On a 12 mm swivel shaft sit two angular contact bearings 7001, back to back, each nominally 8 mm wide. Their outer rings are held 12 mm apart. This part stands between the inner rings, and its length decides the preload when the shaft's lock nut clamps the stack with 2 to 5.6 kN. Ring widths vary from bearing to bearing by more than the preload allows. The inner rings' faces reach from 12 to about 17 mm in diameter; a fixed ring with a 24 mm bore surrounds the space. The joint carries a leg of a motion platform and must have no play. Indoors, among sealed bearings; 240 a year.

Preload is a matter of hundredths of a millimetre, and bought bearings vary by more. A fixed length would leave one joint loose and the next one tight. So the sleeve is turned long from bar, the gap is measured in each block, and the sleeve is ground to that gap less the preload. With bearings of nominal width it comes out 12 mm long.

It is stainless 303 for stiffness. At 5.6 kN the 62 mm² section shortens by about 6 micrometres; in aluminium it would be about 16, enough to upset the setting. The stress is 91 MPa, and 125 on the chamfered end faces.

The outside is 15 mm, within the inner rings' faces and far from the fixed ring. The bore is 12.1 mm, so the sleeve slides on the shaft and its faces align to the bearings. The chamfers are only 0.2 mm, to keep contact area on a thin wall.

The model, in CadQuery:

```python
"""Upper inner spacer."""

import cadquery as cq

# two sealed 7001 angular contact bearings, back to back
swivel_bearing = (12, 28, 8)
ring_widths = (8, 8)
spacer_len = 12
neck_d = 15


def inner_spacer_shape(neck_d, swivel_bearing, ring_widths, spacer_len):
    """Takes the swivel nut's force from one inner ring to the other. It is drawn for bearings of nominal width; each is turned long
    and ground to the gap measured in its own block, less the preload. Between the upper joints' 7001 that is nominally 12; the same
    function draws the lower joints' spacer, 28.5 to 29.2 between normal-class 30203."""
    length = 2 * swivel_bearing[2] + spacer_len - 2 * ring_widths[0]
    return (
        cq.Workplane("XY")
        .circle(neck_d / 2)
        .circle((swivel_bearing[0] + 0.1) / 2)
        .extrude(length)
        .edges("%CIRCLE")
        .chamfer(0.2)
    )


result = inner_spacer_shape(neck_d, swivel_bearing, ring_widths, spacer_len)
```
